- This part joins a thruster's motor tube to the closed can behind it, holds the rear motor bearing and anchors three duct struts.
- Datum: the seam with the motor tube; distances run rearward.
- Motor tube: its spigot enters 20 mm, 42.45 mm across, with a 39.5 x 1.5 O-ring at 10 mm. It is 43.45 mm across for the first 5.7 mm, with four blind 3.2 mm pockets at 3.2 mm.
- Winding: 34.5 mm across, ends at 26.5 mm.
- Bearing 608 (22 x 7) from 36 to 43 mm, fixed both ways. The 8 mm shaft passes through.
- Can: flange face at 58 mm. Its spigot is 28.95 mm across and 5 mm long, with an O-ring. It has six 2.9 mm holes on a 34 mm circle.
- Struts: three, 120° apart, at 48 mm; ends 5.95 mm across.
- A plastic ring of 40 mm bore slides on from behind, up to 37 mm.
- Worst load: 220 N along the axis on one strut, 46.9 mm from the centre.
- Oil must flow from motor to can. Seawater outside, equal pressure within 0.8 bar.
- 200 a year.

Seawater outside and seals at both ends call for turned grade 2 titanium. Skirt and bearing seat are bored in one chucking, so the bearing lines up with the tube.

The body is 47 mm across, then steps to 39.95 mm for the plastic ring. The bearing sits between a 19 mm shoulder and a circlip groove.

Each strut stands in a radial socket, reamed to 6 mm. The socket stops 12 mm from the axis, leaving 2.5 mm above the 19 mm bore, so it stays outside the oil. The worst knock bends it with 220 x 26.9 = 5.9 N m over about 7.5 mm of reamed depth, some 125 MPa at the mouth against a yield near 275.

Oil passes the bearing through three 2.3 mm holes midway between the struts. The can's socket is 0.6 mm deeper than its spigot, so that oil can cross to the can's bore.

At the seam, a 43.5 mm land keeps the radial M3 holes clear of the passing O-ring. Six blind M2.5 threads hold the can.

CAD program (FreeCAD, mm):

```python
"""Rear housing."""

import FreeCAD as App
import Part
from FreeCAD import Vector
import math

SLIP = 0.05  # off a spigot that slides home or a seat that is glued
LEAD = 0.5  # lead-in chamfer
SEAL_RAMP = 1.4  # length of the 20 degree lead-in that an O-ring passes
EDGE = 0.3  # broken edge
DRILL_POINT = 118
PITCH = {2: 0.4, 2.5: 0.45, 3: 0.5, 4: 0.7, 6: 1}  # ISO 261 coarse
SCREW_M = 2.5
SCREW_TAPPED = 6
SCREW_DRILLED = 7
SPIGOT_D = 42.5
REAR_SPIGOT_L = 20
LAND_D, LAND_L = SPIGOT_D + 2 * LEAD, 6  # the radial screws break into a wider land, which the O-rings pass untouched
LOCK_M, LOCK_FROM_SEAM, LOCK_COUNT, LOCK_RIM_D = 3, 3.2, 4, 3.4
LOCK_L = 4
MOUNT_ANGLE = -57
HOUSING_AT = 85
REAR_BEARING, REAR_BEARING_AT = (8, 22, 7), 121  # 608
BORE_CLIP_D = 23
BORE_CLIP_T = 1
CLIP_PLAY = 0.1
HOUSING_D = 47
CARRIER_AT = 122
HOUSING_L, HOUSING_ROOM_D, HOUSING_ROOM_L, CARRIER_BORE, SHOULDER_BORE = 58, 41, 33, 40, 19
OILWAY_D, OILWAY_R, OIL_GAP = 2.3, 13.1, 0.6
STRUT_AT = 133
STRUT_ANGLE = 45
STRUT_COUNT = 3
STRUT_D = 6  # the reamed socket; the strut's end is 0.05 smaller
STRUT_ROOT_R = 12
STRUT_ROOT_L = 9
REAM_STOCK = 0.2
REAM_SHORT = 0.5
CAN_SPIGOT_D = 29
CAN_SPIGOT_L = 5
CAN_SCREW_R, CAN_SCREW_COUNT, CAN_SCREW_ANGLE = 17, 6, STRUT_ANGLE - 30

ORIGIN, AXIS = Vector(0, 0, 0), Vector(0, 0, 1)


def around(count, first=0):
    return [first + 360 * k / count for k in range(count)]


def radial(radius, angle, z):
    """A place beside the axis whose own z points outward."""
    turn = App.Placement(ORIGIN, App.Rotation(AXIS, angle))
    return turn * App.Placement(Vector(radius, 0, z), App.Rotation(Vector(0, 1, 0), 90))


def half_section(*corners):
    """The face of a turned piece. A corner is (diameter, z), with "c" and a chamfer if it has one."""
    places = [Vector(d / 2, 0, z) for d, z, *_ in corners]
    points = []
    for i, (d, z, *corner) in enumerate(corners):
        place = places[i]
        if corner:
            for neighbour in (places[i - 1], places[(i + 1) % len(places)]):
                along = neighbour - place
                points.append(place + along * (corner[1] / along.Length))
        else:
            points.append(place)
    return Part.Face(Part.makePolygon(points + points[:1]))


def point_length(d):
    return d / 2 / math.tan(math.radians(DRILL_POINT / 2))


def countersunk_hole(d, rim, depth):
    """A hole down from z = 0, with a 90 degree countersink that is rim across there."""
    section = half_section((0, -depth), (d, -depth), (d, (d - rim) / 2), (rim + 2, 1), (0, 1))
    return section.revolve(ORIGIN, AXIS, 360)


def tapped_hole(m, tapped, drilled):
    """A blind thread down from z = 0, with its tap drill."""
    core = m - PITCH[m]
    tip = drilled + point_length(core)
    section = half_section((0, 0), (0, -tip), (core, -drilled), (core, -tapped), (m, -tapped), (m, 0))
    return section.revolve(ORIGIN, AXIS, 360)


step, nose, skirt = CARRIER_AT - HOUSING_AT, CARRIER_BORE - SLIP, REAR_SPIGOT_L + EDGE
seat, socket = REAR_BEARING_AT + REAR_BEARING[2] - HOUSING_AT, HOUSING_L - CAN_SPIGOT_L - OIL_GAP
screw_hole = tapped_hole(SCREW_M, SCREW_TAPPED, SCREW_DRILLED)
lock_hole = countersunk_hole(LOCK_M, LOCK_RIM_D, LOCK_L)

housing = half_section((LAND_D, 0, "c", EDGE), (HOUSING_D, 0, "c", EDGE / 2), (HOUSING_D, step), (nose, step), (nose, HOUSING_L, "c", LEAD),
                       (CAN_SPIGOT_D, HOUSING_L, "c", LEAD), (CAN_SPIGOT_D, socket), (SHOULDER_BORE, socket), (SHOULDER_BORE, seat),
                       (REAR_BEARING[1], seat), (REAR_BEARING[1], HOUSING_ROOM_L, "c", EDGE), (HOUSING_ROOM_D, HOUSING_ROOM_L),
                       (HOUSING_ROOM_D, skirt), (SPIGOT_D, skirt), (SPIGOT_D, LAND_L + SEAL_RAMP), (LAND_D, LAND_L)).revolve(ORIGIN, AXIS, 360)
clip_t = BORE_CLIP_T + CLIP_PLAY
housing = housing.cut(Part.makeCylinder(BORE_CLIP_D / 2, clip_t, Vector(0, 0, REAR_BEARING_AT - HOUSING_AT - clip_t)))

for a in around(LOCK_COUNT, MOUNT_ANGLE):
    housing = housing.cut(lock_hole.transformed(radial(HOUSING_D / 2, a, LOCK_FROM_SEAM).toMatrix()))

for a in around(CAN_SCREW_COUNT, CAN_SCREW_ANGLE):
    housing = housing.cut(screw_hole.translated(Vector(CAN_SCREW_R, 0, HOUSING_L)).rotated(ORIGIN, AXIS, a))

oilway = Part.makeCylinder(OILWAY_D / 2, socket - HOUSING_ROOM_L, Vector(OILWAY_R, 0, HOUSING_ROOM_L))
for a in around(STRUT_COUNT, STRUT_ANGLE + 60):
    housing = housing.cut(oilway.rotated(ORIGIN, AXIS, a))

drilled = Part.makeCylinder((STRUT_D - REAM_STOCK) / 2, STRUT_ROOT_L)
reamed = Part.makeCylinder(STRUT_D / 2, STRUT_ROOT_L, Vector(0, 0, REAM_SHORT))
for a in around(STRUT_COUNT, STRUT_ANGLE):
    place = radial(STRUT_ROOT_R, a, STRUT_AT - HOUSING_AT).toMatrix()
    housing = housing.cut(drilled.transformed(place)).cut(reamed.transformed(place))

result = housing.removeSplitter()
Part.show(result)
```
